On the output shaft of a gear motor, a helical wheel must be held at a fixed distance from the ball bearing beside it.

- The shaft is 70.01 mm across here. Distances run along it from the bearing's inner face.
- Bearing at 0: its inner ring reaches from 72 to 82 mm in diameter. Outside that lies its seal, which stands still and must not be touched.
- Wheel hub at 16 mm: its flat face starts at 77 mm in diameter, is 104 mm across and is cut by a 20 mm keyway.
- The wheel's teeth push towards the bearing with up to 4.9 kN, in one sense of rotation.
- It turns with the shaft at 34 rpm, near splashed gear oil.
- We build 3,000 drives a year, with one such place in each.

This is a plain ring that passes the wheel's thrust to the bearing's inner ring, 16 mm long to fill the distance. Its two faces have to be parallel, or the ring would press the bearing askew.

The outside diameter is 82 mm, the full width of the inner ring's face. Anything larger would hang over the bearing's standing seal, only 0.5 mm from it. On the wheel's side the ring touches from 77 to 82 mm, about 570 mm² after the keyway, so 4,900 / 570 gives 9 MPa. C45 carries that without hardening.

The 70.2 mm bore leaves 0.19 mm over the journal, so the ring slides on by hand. It needs no close fit, but the drawing must hold the bore to 70.2 mm +0.1/0: the general ±0.3 mm of ISO 2768-m would allow 69.9 mm, which doesn't go over the shaft. Chamfers of 0.5 mm at both mouths keep burrs off the joint faces and help it onto the shaft.

It is turned from tube, which leaves little to bore out, then parted off and faced to length.

CAD program (FreeCAD, mm):

```python
"""Output spacer."""

import FreeCAD as App
import Part
from FreeCAD import Vector

OUTPUT_BEARING = (70, 110, 20)
COLLAR_D = 82
WHEEL_Y = (-44, 8)
OUTPUT_BEARING_Y = 60


def turned(profile):
    """A body of revolution about z from (radius, height) corners."""
    points = [Vector(r, 0, z) for r, z in profile]
    face = Part.Face(Part.makePolygon(points + points[:1]))
    return face.revolve(Vector(0, 0, 0), Vector(0, 0, 1), 360)


def ring_profile(bore, outside, start, end, edge=0.5):
    """A ring's corners, with a chamfer at each mouth of the bore."""
    r = bore / 2
    return [(r + edge, start), (outside / 2, start), (outside / 2, end), (r + edge, end), (r, end - edge), (r, start + edge)]


def ring(bore, outside, width, edge=0.5):
    return turned(ring_profile(bore, outside, 0, width, edge))


OUTPUT_SPACER = (OUTPUT_BEARING[0] + 0.2, COLLAR_D, OUTPUT_BEARING_Y + WHEEL_Y[0])

result = ring(*OUTPUT_SPACER)
Part.show(result)
```
